Gloved fingers must be able to pull a drawer open with nothing standing out from its front. Design the insert that gives them a grip.

Datum is the centre of a window in the drawer's front wall. The wall is 3 mm thick and leans forward at the top by 10°. The window is 190 mm wide at its lower edge, 214 at its upper, and 23.5 mm high (12 below centre, 11.5 above), with 7 mm corner radii below and 2 mm above. An upright inner panel lies 19 mm behind the datum, and the space between is free to 18 mm above it. Two ribs on that panel, 38 mm to each side and 16 mm up, end 5 mm behind the front's face.

The insert is trapped when the two panels are screwed together; it gets no screws. The pull is normally 20 N, at worst 40 N. It is wiped with ethanol and bleach. Yearly need: 1,500.

The insert is a funnel with a lip. It is injection-moulded in PC-ABS V0, coloured through so that wiping can't wear the colour off.

Its face fills the window with 0.2 mm of play. Behind the wall a flange 4 mm wide and 2 mm thick holds it. Wall and flange together make 5 mm, which is just where the ribs end, so the insert can't move back when the drawer is pushed shut. In a pull the flange bears on the wall. Along the upper edge that is about 214 x 4 = 850 mm², so 40 N gives 0.05 MPa.

The funnel narrows toward the back, to about 19 mm high at the lip and 144 mm wide at its floor. Its lower wall runs on to the inner panel, so fingers meet no gap. The upper wall is cut short about 5 mm behind the face. That edge is the lip, with 15.5 mm between it and the inner panel for fingertips to hook up behind.

CAD program (CadQuery, mm):

```python
"""Handle. The origin is the whole product's: the window's centre, on the front's face, lies at (0, 6.92, 135); y runs to the rear and z up."""

import math
import cadquery as cq

WALL = 3
THROAT_Y = 36
GASKET_T = 6
SEAL_RIB = (1.2, 3)
SQUEEZE = 1.5
FACE_Y = 12.5
FACE_KNEE = 104
FACE_LEAN = 0.18
PAN_FRONT = THROAT_Y - GASKET_T + SQUEEZE - SEAL_RIB[1]
INNER_Y = PAN_FRONT - 2.5
HANDLE, GRIP, HANDLE_Z, GRIP_Y, LIP_Y = ((95, -12, 7), (107, 11.5, 2)), ((72, -9.5, 3), (81, 7.5, 1.5)), 135, 15, 10.5
HANDLE_FLANGE = (4, 2)


def front(y, lean=0):
    """The plane at y that faces the user, centred on the handle: u is x, v is z."""
    return cq.Plane(origin=(0, y, HANDLE_Z), xDir=(1, 0, 0), normal=(0, -1, -lean))


def outline(plane, points, grow=0):
    """The half outline and its mirror image, rounded, grown and laid on the plane."""
    points = [*points, *((-u, v, r) for u, v, r in points[::-1])]
    wire = cq.Wire.makePolygon([cq.Vector(u, v, 0) for u, v, _ in points], close=True)
    for u, v, r in points:
        corner = min(wire.Vertices(), key=lambda c: (c.Center() - cq.Vector(u, v, 0)).Length)
        wire = wire.fillet2D(r, [corner])
    if grow:
        wire = wire.offset2D(grow, "intersection")[0]
    return wire.moved(cq.Location(plane))


def across(points):
    """A (y, z) outline extruded right across the product."""
    return cq.Workplane("YZ").polyline(points).close().extrude(250, both=True)


def face_layer(depth, thickness):
    """A layer that starts depth behind the drawer's face, whose upper part leans forward."""
    rise = 90
    y = FACE_Y + depth
    top = y - rise * FACE_LEAN
    return across([(y, FACE_KNEE), (y + thickness, FACE_KNEE),
                   (top + thickness, FACE_KNEE + rise), (top, FACE_KNEE + rise)])


def handle_window(grow=0):
    plane = front(30)
    return cq.Workplane(plane).add(outline(plane, HANDLE, grow)).toPending().extrude(30)


def funnel(shift, mouth, throat):
    """From the handle's outline on the leaning face down to the finger slot, both grown, shift further back."""
    at = FACE_Y + shift - (HANDLE_Z - FACE_KNEE) * FACE_LEAN
    draft = (INNER_Y - GRIP_Y - shift) * math.tan(math.radians(3))
    sections = [
        outline(front(at, FACE_LEAN), HANDLE, mouth),
        outline(front(GRIP_Y + shift), GRIP, throat),
        outline(front(INNER_Y), GRIP, throat - draft),
    ]
    return cq.Workplane(obj=cq.Solid.makeLoft(sections, True))


def make_handle():
    """Shut in between the two fronts; fingers hook up behind its short upper wall."""
    return (
        handle_window(-0.2).intersect(face_layer(0, WALL))
        .union(handle_window(HANDLE_FLANGE[0]).intersect(face_layer(WALL, HANDLE_FLANGE[1])))
        .union(funnel(WALL, 0.5, 2))
        .cut(funnel(0, -1.2, 0))
        .cut(across([(LIP_Y, HANDLE_Z + 4), (30, HANDLE_Z + 2), (30, 170), (LIP_Y, 170)]))
    )


result = make_handle()
```
